Design the rolling part of a robot's wrist. Origin: wrist centre; x toward the tool, y left, z up.

- Hub: face x = −190, 100 mm spigot 8 long, six M6 at radius 58, 6 mm pin.
- Inside: 44 mm gear space to x = −114; then a 16 × 5 bearing on the x axis.
- Tilt reducer about y: 112 across, seat y = −58, eight M5 on 100. Its input has a 47 × 9 bearing behind the seat.
- Two cross-shaft cartridges: 40 mm, flanges on y = −57, x = −151.6 and −106.8, M4 screws.
- Belts at y = −75.5 and −89.5, under a separate cover; tension rollers on one M6 at x = −56, z = 31, foot y = −69.
- Zeroing gauge for the tilt, grease plug, two end buffers.

The tilting head, hub radius 63 and nose 79 across, swings ±130° on the left of y = −40. Bending at the hub: 400 N m. Coolant mist. 1,500 yearly.

The head swings on the left, so everything must hang on one cheek at the right, joined to a barrel at the rear. One A356 sand casting makes both, with a short core for the gear room.

The cheek runs from y = −42 to −84, with a round end of 67 mm radius about the tilt axis. The reducer's bore leaves 11 mm of wall round it. Behind the seat, 11 mm of floor carries the 47 mm bearing.

From the right a 15 mm deep belt room is milled to y = −69, with a 7 mm rim for the cover. A well to y = −57 seats both cartridges. The reducer's seat is bored from the other side, and the tension rollers take up small errors in the distances between them.

The barrel is 138 mm across at the hub and narrows toward the head, and its flank is cut back for the ±130° swing. With 400 N m, the worst of the six M6 screws takes about 2 kN. A sunk plug on top fills the gear room with grease.

The model, in build123d:

```python
"""Wrist body. A5 is the head's tilt, A6 the turn of the tool flange on its nose."""

import functools
import math
from collections import namedtuple
from build123d import *

FOREARM_LENGTH = 670
PITCH = {3: 0.5, 4: 0.7, 5: 0.8, 6: 1, 8: 1.25, 10: 1.5, 12: 1.75, 14: 1.5, 16: 2, 20: 2.5}  # M14 is the fine thread of the grease plug
TAP_DRILL = {3: 2.5, 4: 3.3, 5: 4.2, 6: 5, 8: 6.8, 10: 8.5, 12: 10.2, 14: 12.5, 16: 14, 20: 17.5}
CLEAR = {3: 3.4, 4: 4.5, 5: 5.5, 6: 6.6, 8: 9, 10: 11, 12: 13.5, 16: 17.5, 20: 22}
LEAD_IN = 0.5  # chamfer at the mouth of a seat and on the end of a spigot
SEATED = 0.016
ROOMY = 0.07  # on seats over 100 across, which are milled round
X = Vector(1, 0, 0)
Y = Vector(0, 1, 0)
Holes = namedtuple("Holes", "name on spots d depth kind")
CENTRE = [(0, 0)]


def polar(r, degrees):
    return r * math.cos(math.radians(degrees)), r * math.sin(math.radians(degrees))


def ring(pcd, count, first=0):
    return [polar(pcd / 2, first + 360 * k / count) for k in range(count)]


def grid(xs, ys):
    return [(x, y) for x in xs for y in ys]


def facing(origin, normal, x_dir=None):
    return Plane(origin, x_dir=x_dir or (Y if abs(Vector(normal).X) > 0.9 else X), z_dir=normal)


def shifted(on, x=0, y=0, z=0):
    return Plane(on.from_local_coords((x, y, z)), on.x_dir, on.z_dir)


def flipped(on):
    return Plane(on.origin, on.x_dir, -on.z_dir)


def outline(corners, radius=0):
    face = Face(Wire.make_polygon(corners))
    return face.fillet_2d(radius, face.vertices()) if radius else face


def circle(r, x=0, y=0):
    return Face(Wire.make_circle(r, Plane((x, y, 0))))


def oblong(x0, x1, y0, y1, radius=0):
    return outline([(x0, y0), (x1, y0), (x1, y1), (x0, y1)], radius)


def turned(profile, on=Plane.XY, mode=Mode.ADD):
    """Revolves corners (radius, height) about the plane's normal."""
    revolve(outline([on.from_local_coords((r, 0, z)) for r, z in profile]), Axis(on.origin, on.z_dir), mode=mode)


def slab(face, z0, z1, on=Plane.XY, mode=Mode.ADD):
    extrude(on.offset(z0) * face, amount=z1 - z0, dir=on.z_dir, mode=mode)


def hole_profile(h):
    r, point = h.d / 2, 1 / math.tan(math.radians(59))
    if h.kind == "tap":
        core, deep = TAP_DRILL[h.d] / 2, h.depth + 2 * PITCH[h.d]
        return [(0, 0), (r, 0), (r, -h.depth), (core, -h.depth), (core, -deep), (0, -deep - core * point)]
    if h.kind == "seat":
        return [(0, 0), (r + LEAD_IN, 0), (r, -LEAD_IN), (r, -h.depth), (0, -h.depth)]
    if h.kind == "ream":
        return [(0, 0), (r, 0), (r, -h.depth), (r - 0.1, -h.depth), (r - 0.1, -h.depth - 1), (0, -h.depth - 1 - (r - 0.1) * point)]
    return [(0, 0), (r, 0), (r, -h.depth), (0, -h.depth - r * point * (h.kind in ("drill", "pin")))]


def drill(*patterns):
    for h in patterns:
        tool = Solid.revolve(outline([(r, 0, z) for r, z in hole_profile(h)]), 360, Axis.Z)
        add([shifted(h.on, x, y).location * tool for x, y in h.spots], mode=Mode.SUBTRACT, clean=False)


BEARINGS = {"6000": (10, 26, 8), "6900": (10, 22, 6), "6003": (17, 35, 10), "688": (8, 16, 5), "6805": (25, 37, 7), "6906": (30, 47, 9)}  # all sealed on both sides
BELT_PITCH = 5
BELT_BACK = 1.168
Belt = namedtuple("Belt", "driver driven length width idler", defaults=[False])
A5_WRIST_BELT, A6_WRIST_BELT = Belt(32, 36, 475, 9, True), Belt(32, 48, 420, 9, True)
IDLER_AT = (-52, 31)
IDLER_D = 26
IDLER_THROW = 4


def pitch_radius(teeth):
    return teeth * BELT_PITCH / (2 * math.pi)


def belt_path(belt, c):
    """Clockwise along the pitch line, with the driven pulley about z and the driver at c on +x.
    For each wheel: its centre, its radius (negative on the belt's back), the angle at which the belt runs on, the wrapped length, and the run to the next."""
    wheels = [(Vector(0, 0), pitch_radius(belt.driven)), (Vector(c, 0), pitch_radius(belt.driver))] + [(-Vector(IDLER_AT), -IDLER_D / 2 - BELT_BACK)] * belt.idler
    spans = [(q - p, r - s) for (p, r), (q, s) in zip(wheels, wheels[1:] + wheels)]
    off = [math.atan2(span.Y, span.X) + math.acos(less / span.length) for span, less in spans]
    return [(centre, r, off[k - 1], r * ((off[k - 1] - off[k]) % math.copysign(math.tau, r)), math.sqrt(span.length ** 2 - less ** 2))
            for k, ((centre, r), (span, less)) in enumerate(zip(wheels, spans))]


def centres(belt):
    c = belt.length / 3
    for _ in range(8):
        c += (belt.length - sum(wrap + run for *_, wrap, run in belt_path(belt, c))) / 2
    return round(c, 1)


WAVE_D = 112
WAVE_HOUSING_TAPS = Holes("housing", flipped(Plane.XY), ring(100, 8, 22.5), 5, 10, "tap")
GAUGE_SCREWS = grid((-17, 17), (0,))
FEELER = 6


def gauge_holes(on, guide, tapped=8):
    return [Holes("gauge holder", on, GAUGE_SCREWS, 5, tapped, "tap"), Holes("gauge pin", on, CENTRE, FEELER, guide, "ream")]


WRIST_REAR = -190
SEAM = FOREARM_LENGTH + WRIST_REAR
A5_CROSS, A6_CROSS = -centres(A5_WRIST_BELT), -centres(A6_WRIST_BELT)  # the cross shafts, from the wrist centre
GEAR_ROOM_FLOOR = 556
HUB_SPIGOT = 100
HUB_FACE = SEAM + 8
BODY_SCREWS, BODY_PIN = [polar(58, s * a) for a in (22.5, 67.5, 112.5) for s in (1, -1)], [(58, 0)]
CHEEK = Plane.XZ
CHEEK_IN, CHEEK_OUT, CHEEK_R, CHEEK_RIM = 42, 84, 67, 7
A5_UNIT, BELT_FLOOR, CARTRIDGE_FLOOR, A5_SCREW_SEAT = 58, 69, 57, 64
COVER_SCREWS = [*grid((WRIST_REAR + 5,), (-42, 42)), *grid(((A5_CROSS + A6_CROSS) / 2,), (-41.5, 41.5)), *grid((0,), (5 - CHEEK_R, CHEEK_R - 5))]
CARTRIDGE_D = 40
CARTRIDGE_SCREWS = grid((-10, 10), (-24, 24))
CARTRIDGE_WELL = (A5_CROSS - 29, A6_CROSS + 25, -33, 33, 8)
WRIST_AXIS = facing((0, 0, 0), X)
WRIST_FLANK = [(-82, 8), (-92, 24), (-135, 81)]  # the tilting head comes down to it
A5_BUFFERS = [facing((-104, 0, s * 39.907), (57, 0, s * 43), Y) for s in (1, -1)]
A5_GAUGE = shifted(CHEEK, -60.5, 0, BELT_FLOOR)
BODY_R, BODY_SCREW_SEAT, BODY_FACE = 69, WRIST_REAR + 25, flipped(WRIST_AXIS).offset(-WRIST_REAR)
BODY_FILLER = Plane((-154, 0, BODY_R - 5))
IDLER_SCREW = [(IDLER_AT[0] - IDLER_THROW, IDLER_AT[1])]


def filler_holes(on, way):
    """A sunk grease plug, and its way into the gear room."""
    return [Holes("the grease plug's seat", on.offset(5), CENTRE, 20, 5, "flat"), Holes("grease way", on, CENTRE, 10, way, "drill"), Holes("grease plug", on, CENTRE, 14, 13, "tap")]


BODY_HOLES = [
    Holes("hub spigot", BODY_FACE, CENTRE, HUB_SPIGOT, HUB_FACE - SEAM + 1, "seat"), Holes("gear room", BODY_FACE, CENTRE, 44, GEAR_ROOM_FLOOR - SEAM, "flat"),
    Holes("A6 input's bearing", BODY_FACE.offset(SEAM - GEAR_ROOM_FLOOR), CENTRE, BEARINGS["688"][1] - SEATED, 8, "ream"),
    Holes("body screws", BODY_FACE, BODY_SCREWS, CLEAR[6], 26, "drill"), Holes("body pin", BODY_FACE, BODY_PIN, 6, 9, "ream"),
    Holes("heads of the body screws", WRIST_AXIS.offset(-106), BODY_SCREWS, 11, -106 - BODY_SCREW_SEAT, "flat"),
    Holes("reducer seat", flipped(CHEEK).offset(-CHEEK_IN), CENTRE, WAVE_D + ROOMY, A5_UNIT - CHEEK_IN, "bore"),
    Holes("A5 input's bearing", flipped(CHEEK).offset(-A5_UNIT), CENTRE, BEARINGS["6906"][1] - SEATED, BEARINGS["6906"][2], "bore"),
    Holes("cartridges", CHEEK.offset(CARTRIDGE_FLOOR), grid((A5_CROSS, A6_CROSS), (0,)), CARTRIDGE_D, CARTRIDGE_FLOOR - 11.5, "seat"),
    *[Holes("cartridge screws", shifted(CHEEK, x, 0, CARTRIDGE_FLOOR), CARTRIDGE_SCREWS, 4, 9, "tap") for x in (A5_CROSS, A6_CROSS)],
    Holes("reducer input", CHEEK.offset(BELT_FLOOR), CENTRE, 42, 12, "flat"), Holes("reducer screws", CHEEK.offset(A5_SCREW_SEAT), WAVE_HOUSING_TAPS.spots, CLEAR[5], 7, "drill"),
    Holes("heads of the reducer screws", CHEEK.offset(BELT_FLOOR), WAVE_HOUSING_TAPS.spots, 10, BELT_FLOOR - A5_SCREW_SEAT, "flat"),
    Holes("idlers", CHEEK.offset(BELT_FLOOR), IDLER_SCREW, 6, 14, "tap"), *gauge_holes(A5_GAUGE, BELT_FLOOR - CHEEK_IN + 1, 10),
    Holes("cover screws", CHEEK.offset(CHEEK_OUT), COVER_SCREWS, 4, 10, "tap"), *filler_holes(BODY_FILLER, 22)]
BUFFER_HOLES = [Holes("buffer", on, CENTRE, 4, 8, "tap") for on in A5_BUFFERS]


def cheek_outline(inset=0):
    """The belt case from the side: a round end about A5, a waist, and a square root."""
    r, rear, waist, root = CHEEK_R - inset, WRIST_REAR + inset, 46 - inset, 47 - inset
    edges = [Edge.make_three_point_arc(polar(r, -105), (r, 0), polar(r, 105)), Edge.make_line((rear, root), (rear, -root))]
    for s in (1, -1):
        edges += [Edge.make_tangent_arc((-145, s * waist), (1, 0), polar(r, s * 105)), Edge.make_line((-145, s * waist), (rear, s * root))]
    return Face(Wire(edges))


def belt_room(inset=0):
    """The opening of the belt case, with a land round each cover screw."""
    room = cheek_outline(CHEEK_RIM + inset).cut(*[circle(6 + inset, *p) for p in COVER_SCREWS]).face()
    corners = [v for v in room.vertices() if any(abs((Vector(v) - Vector(p)).length - 6 - inset) < 1e-3 for p in COVER_SCREWS)
               and cheek_outline(CHEEK_RIM + inset).outer_wire().distance_to(v) < 1e-3]
    return room.fillet_2d(5, corners)


@functools.cache
def wrist_skin(stock=0):
    with BuildPart(mode=Mode.PRIVATE) as swing_way:
        slab(outline([*[(x, -z) for x, z in WRIST_FLANK[::-1]], *WRIST_FLANK, (80, 81), (80, -81)]), -80, 50, CHEEK)
        slab(outline([(-CHEEK_IN - 0.1, 0), (-CHEEK_IN - 2, 80), (90, 80), (90, -80), (-CHEEK_IN - 2, -80)]), WRIST_REAR, 90, Plane.YZ, Mode.INTERSECT)
    with BuildPart() as wrist:
        slab(cheek_outline(), CHEEK_IN, CHEEK_OUT + stock, CHEEK)
        if stock:
            slab(oblong(WRIST_REAR - stock, WRIST_REAR, -47, 47), CHEEK_IN, CHEEK_OUT + stock, CHEEK)
        turned([(0, WRIST_REAR - stock), (BODY_R, WRIST_REAR - stock), (BODY_R, -132), (BODY_R - 3, -124), (54, -113), (48, -100), (45, -82), (0, -82)], WRIST_AXIS)
        add(swing_way.part, mode=Mode.SUBTRACT)
    return wrist.part


def wrist_room():
    with BuildPart() as room:  # round the A5 mitre gears
        turned([(0, WRIST_REAR - 70), (46, WRIST_REAR - 70), (46, -146), (34, -132), (0, -130)], WRIST_AXIS)
        slab(outline([(-24, 0), (-22, 60), (-60, 60), (-60, -60), (-22, -60)]), WRIST_REAR - 70, -120, Plane.YZ, Mode.SUBTRACT)
    return room.part


with BuildPart() as wrist:
    add(wrist_skin())
    add(wrist_room(), mode=Mode.SUBTRACT)
    slab(belt_room(), BELT_FLOOR, CHEEK_OUT, CHEEK, Mode.SUBTRACT)
    slab(oblong(*CARTRIDGE_WELL), CARTRIDGE_FLOOR, BELT_FLOOR, CHEEK, Mode.SUBTRACT)
    drill(*BODY_HOLES, *BUFFER_HOLES)

result = wrist.part
```
